- Carries the code disc of a motor's encoder, and is turned by the motor through a small coupling.
- Datum: the end facing the motor, z = 0.
- Coupling: a springy fork with a slot 2.92 mm wide at rest. Its leaves reach to z = 4, and its floor lies at z = -0.5.
- Bearings: two of 8 x 16 x 5 mm, at z = 6.3 to 11.3 and 12.2 to 17.2, pushed apart by 20 N on their outer rings. The inner rings must be held on the shaft against that force.
- Disc: glass, 26 mm outside, 11.6 bore, 1 thick, seated at z = 20.55. Its track lies at 10.7 mm radius.
- Circuit board: from z = 24.2 to 25.8, with a 6 mm hole on the axis.
- Fitting: with the board in place, a screwdriver must turn the shaft until it drops into the fork.
- 3,000 rpm at about 115 °C; 4,000 a year.

All the fits lie on one axis, so the shaft is turned from bar, 27.8 mm long. Stainless 303 cuts cleanly and needs no coating on its fits.

The journal is 8.005 mm, a light press in the bearings. A 10 mm shoulder at z = 17.2 stops the upper inner ring, and a groove of 6 mm diameter below the lower one takes a clip. The spring's 20 N then loads both bearings without play.

The disc lies on a 16 mm hub and is centred by an 11.58 mm spigot. The hub's 8 mm radius ends well inside the track.

Two flats leave a 3 mm tongue, 4.5 mm long, with 0.4 mm chamfers to open the fork. At the other end a 5 mm stem passes through the board and stands 2 mm above it. Its 1.5 mm screwdriver slot lies in line with the tongue, so the fitter sees which way the tongue points.

The part in OpenSCAD (millimetres):

```openscad
// Encoder shaft.

$fn = 96;
eps = 0.01;

BRACKET_END_AT = 231;
POST_H = 12;
SHAFT_END_AT = 227;
SPINDLE_FIT = 0.005;
JAW_W = 3;
FORK_H = 4.5;
JAW_LEAD = 0.4;
COUPLING_T = 1.8;
COUPLING_PLAY = 0.5;
COUPLING_AT = SHAFT_END_AT + COUPLING_PLAY;
HOUSING_AT = BRACKET_END_AT + POST_H;
HOUSING_T = 4;
DECK_AT = HOUSING_AT + HOUSING_T;
SMALL_BEARING = [8, 16, 5];  // 688
SMALL_WAVE = [12.8, 15.6, 0.2, 0.9];  // between the outer rings; it takes the play out of both bearings
SMALL_BEARING_AT = DECK_AT - 2 * SMALL_BEARING[2] - SMALL_WAVE[3];
CLIP_GROOVE = 6;
CLIP_SLOT = 0.8;
SPINDLE_AT = COUPLING_AT + COUPLING_T + COUPLING_PLAY;
SPINDLE_SHOULDER_D = 10;
DISC_HUB_D = 16;
DISC_BORE = 11.6;
DISC_T = 1;
DISC_PLAY = 0.02;
READ_GAP = 1.75;
READ_HEAD = [5, 5, 0.9];
HOLDER_H = 7;
MAIN_BOARD_T = 1.6;
MAIN_BOARD_AT = DECK_AT + HOLDER_H;
DISC_AT = MAIN_BOARD_AT - READ_HEAD[2] - READ_GAP - DISC_T;
STEM_D = 5;
STEM_SLOT = 1.5;
STEM_END_AT = MAIN_BOARD_AT + MAIN_BOARD_T + 2;

r = SMALL_BEARING[0] / 2;
end = STEM_END_AT - SPINDLE_AT;

// From the tongue, past the spigot of the disc, to the stem.
module spindle_outside() {
    r = (SMALL_BEARING[0] + SPINDLE_FIT) / 2;
    shoulder = SPINDLE_SHOULDER_D / 2;
    hub = DISC_HUB_D / 2;
    spigot = (DISC_BORE - DISC_PLAY) / 2;
    stem = STEM_D / 2;
    deck = DECK_AT - SPINDLE_AT;
    disc = DISC_AT - SPINDLE_AT;
    step = disc + DISC_T + 0.3;

    rotate_extrude()
        polygon([
            [0, 0], [r - 0.3, 0], [r, 0.3], [r, deck],
            [shoulder, deck], [shoulder, deck + 1],
            [hub, deck + 1], [hub, disc],
            [spigot, disc], [spigot, step - 0.3], [spigot - 0.3, step],
            [stem, step], [stem, end - 0.3], [stem - 0.3, end], [0, end]
        ]);
}

module clip_groove() {
    translate([0, 0, SMALL_BEARING_AT - SPINDLE_AT - CLIP_SLOT])
        rotate_extrude()
            translate([CLIP_GROOVE / 2, 0])
                square([r + 1 - CLIP_GROOVE / 2, CLIP_SLOT]);
}

module tongue_flat(side) {
    flat = [
        [JAW_W / 2 - JAW_LEAD, -eps], [JAW_W / 2 - JAW_LEAD, 0],
        [JAW_W / 2, JAW_LEAD], [JAW_W / 2, FORK_H],
        [r + 1, FORK_H], [r + 1, -eps]
    ];
    rotate([90, 0, 0])
        linear_extrude(height = 2 * (r + 1), center = true)
            polygon([for (p = flat) [side * p[0], p[1]]]);
}

difference() {
    spindle_outside();
    clip_groove();
    for (side = [-1, 1])
        tongue_flat(side);
    // in line with the tongue
    translate([-STEM_SLOT / 2, -STEM_D, end - STEM_SLOT])
        cube([STEM_SLOT, 2 * STEM_D, STEM_SLOT + eps]);
}
```
